In a benchtop laser scanner a Tr8 x 2 screw moves an optics bridge 278 mm along its rails, and this part joins the screw's nut to the bridge. Measured up from the screw's axis, the bridge's flat underside lies at 54 mm, with two 5.5 mm holes 14 mm apart across the screw; the nut has a 25.4 mm flange with four 3.5 mm holes on a 19 mm circle and a 12.7 mm barrel that points away from the part, and a fixed plate from 28 to 38 mm has a slot 30 mm wide, which leaves the part 38 mm along the screw. Moving the bridge takes 10 N, but in a jam the 0.45 N m motor could push up to 2π × 0.45/0.002 = 1,400 N; stray light must be kept down, and 250 are needed a year.

The thrust has to travel from the screw to a bridge 54 mm above it, through a 30 mm slot. One solid block does this, milled from 6061-T6. It is 26 mm wide, which leaves 2 mm free at each side of the slot and still backs the whole 25.4 mm flange.

Along the screw it measures 20 mm, because the thrust bends it in that direction. In a jam the moment at the bridge is 1,400 × 54 = 75,600 N mm. Over 26 × 20²/6 = 1,733 mm³ that gives 44 MPa, far below the alloy's yield.

The 10.5 mm bore leaves 1.25 mm round the 8 mm screw, so only the nut touches the thread. Four M3 threads in the end face hold the flange. Two M5 threads, 12 mm deep, take screws that come down through the bridge. Black anodising keeps reflections low.

The model, in CadQuery:

```python
"""Nut block. The screw's axis is z, and y points up from it; the nut's flange seats on z = 0."""

from math import sqrt
import cadquery as cq

PITCH = {3: 0.5, 5: 0.8}  # metric coarse threads

PLATE_T = 10
CARRIAGE_H = 16
SCREW_DROP = 28
NUT_BLOCK = (26, 20)
NUT_CIRCLE = 19
MOUNT_SCREW = 7
NUT_BLOCK_TOP = SCREW_DROP + PLATE_T + CARRIAGE_H


def blind_tap(body, plane, spacing, count, d, depth):
    """Tapped holes in a grid on the plane, with the tap drill two pitches deeper."""
    return (
        body.copyWorkplane(plane)
        .rarray(*spacing, *count)
        .hole(d, depth)
        .rarray(*spacing, *count)
        .hole(d - PITCH[d], depth + 2 * PITCH[d])
    )


block = (
    cq.Workplane("XY", origin=(0, -NUT_BLOCK[0] / 2, -NUT_BLOCK[1]))
    .box(NUT_BLOCK[0], NUT_BLOCK_TOP + NUT_BLOCK[0] / 2, NUT_BLOCK[1], centered=(True, False, False))
)

# clearance for the screw
block = block.copyWorkplane(cq.Workplane("XY")).hole(10.5)

# flange
flange_pitch = NUT_CIRCLE / sqrt(2)
block = blind_tap(block, cq.Workplane("XY"), (flange_pitch, flange_pitch), (2, 2), 3, 8)

# feet
back = cq.Workplane("ZX", origin=(0, NUT_BLOCK_TOP, -NUT_BLOCK[1] / 2))
block = blind_tap(block, back, (1, 2 * MOUNT_SCREW), (1, 2), 5, 12)

result = block
```
